- Job: the loose half of a clamp that holds an operator's push pole to an arm under an overhead carriage. The pole must stay adjustable in height and not slip down.
- Datum: the pole's axis where the arm meets it.
- Pole: upright square tube 40 × 40, wall 3, corners of radius 5.
- Opposite half: a plate fixed to the arm, on the pole's other face, with four holes of 9 at 72 along the pole and 49 across. Its M8 screws are tightened to 12 N m.
- Load: 200 N of push, 2.0 m below, which tries to turn the pole in the plane of the plates: 400 N m.
- Nothing limits the room outside.
- Make 40 a year.

Tightening is the plate's steady load. At 12 N m each M8 pulls about 7.5 kN. Two screws on one side, 9.5 mm outside the flat of the pole, bend the plate by 15 kN × 9.5 mm = 143 N m. Over 98 × 8 mm, less the 8 mm thread in the middle, that makes about 150 MPa, so S355 has ample margin.

The four 9 mm holes match the opposite half, with 13 mm to each edge, which gives 98 × 75. The screws pass 0.5 mm beside the pole. If friction gives way under the 400 N m, they stop it from turning, with 5.6 kN on each of a diagonal pair.

An M8 thread in the middle takes a set screw that bears on the pole and keeps its height while the four screws, first run up by hand, are tightened. It pushes against those same screws and lets go when they are loosened, so the pole must be held up before that.

The outline is cut by laser, the thread tapped in a jig, and the thread masked for the coat.

The model, in CadQuery:

```python
"""Pole plate. With a set screw that keeps the pole at its height.

x runs up the pole, y across it. z = 0 is the middle of the plate's thickness, 24 outside the pole's axis; z points to the pole.
"""

import cadquery as cq

CLEAR = {4: 4.5, 5: 5.5, 6: 6.6, 8: 9, 10: 11, 12: 13, 16: 17}
PLATE_T = 8
PLATE_EDGE = 13
POLE_BOLTS = (72, 49)


def sandwich_plate(bolts):
    return (
        cq.Workplane("XY")
        .box(bolts[0] + 2 * PLATE_EDGE, bolts[1] + 2 * PLATE_EDGE, PLATE_T)
        .edges("|Z")
        .fillet(6)
        .faces(">Z")
        .workplane(origin=(0, 0, 0))
        .rarray(bolts[0], bolts[1], 2, 2)
        .hole(CLEAR[8])
    )


def make_outrigger_plate():
    """Its screws lie close beside the pole, so that a push on the grip can't turn it between the plates."""
    return sandwich_plate(POLE_BOLTS)


result = make_outrigger_plate().faces(">Z").workplane(origin=(0, 0, 0)).hole(8)
```
